A pair of crossed helical gears in a knotting machine slides as much as it rolls, and needs a film of oil all day. The operator oils by hand only once a day. Something must store that oil and pass it on to the smaller gear.

- The gear's axis is horizontal and its teeth reach 14.4 mm from it. It turns at up to 1,200 rpm.
- Below it is a flat beam whose top is 18.1 mm under the axis.
- The beam has an upright 10 mm hole under the gear's teeth, with the rim of its floor 26.1 mm under the axis. The drill's point leaves a cone 3 mm deeper.
- The part must stay in the hole without help, and must not brake the gear noticeably.
- Lint is about, and loose fibres must not get into the teeth.
- One in each machine, 300 a year.

The part has to soak up oil and give it back at a light touch, which felt does. It must be hard pressed wool felt, for the teeth pass at up to 1.8 m/s and would pull fibres out of a soft one. A plug of it stands in the hole and wipes the teeth from below.

From the rim of the hole's floor, on which the plug stands, to the tips is 26.1 - 14.4 = 11.7 mm. The plug is 12 mm long, so the teeth press about 0.3 mm into its top. That keeps contact until the felt has settled by as much, with little drag. But 12 mm sheet may be 0.5 mm thin, and such a plug would end 11.7 - 11.5 = 0.2 mm short of the teeth. Only sheet that measures 12 to 12.5 mm will do. About 8 mm of it sits in the beam and 4 mm stands free.

The diameter is 10.5 mm, half a millimetre more than the hole, so that the felt holds itself. A laser cuts felt this thick only to a few tenths of a millimetre, so with an oversize of only 0.08 mm some plugs would be loose. To renew the felt, the gear must come out first, as its teeth leave only 18.1 - 14.4 = 3.7 mm above the beam. It is cut by laser from 12 mm sheet, which needs no die.

CAD program (build123d, mm):

```python
"""Oil felt."""

from functools import cache
from build123d import *

FELT_D = 10  # of the hole
FELT_Z = (49.5, 61.5)  # foot and top, as heights in the machine; only their difference counts here
X, Y, Z = (1, 0, 0), (0, 1, 0), (0, 0, 1)


def pad(profile, axis, start, end, mode=Mode.ADD):
    """Extrudes a sketch along an axis; its figures are (y, z) along X, (x, z) along Y and (x, y) along Z."""
    plane = {X: Plane.YZ.offset(start), Y: Plane.XZ.offset(-start), Z: Plane.XY.offset(start)}[axis]
    extrude(plane * profile, amount=end - start, dir=axis, mode=mode)


def bosses(d, places, axis, start, end, mode=Mode.ADD):
    with BuildSketch() as sketch:
        with Locations(*[tuple(place[:2]) for place in places]):
            Circle(d / 2)
    pad(sketch.sketch, axis, start, end, mode)


O = [(0, 0)]


@cache
def make_oil_felt():
    """Soaked in oil, it wipes the smaller gear's teeth. z = 0 is its foot, 26.1 under the gear's axis."""
    with BuildPart() as felt:
        bosses(FELT_D + 0.5, O, Z, 0, FELT_Z[1] - FELT_Z[0])  # grips even if it is cut a few tenths small
    return felt.part


result = make_oil_felt()
```
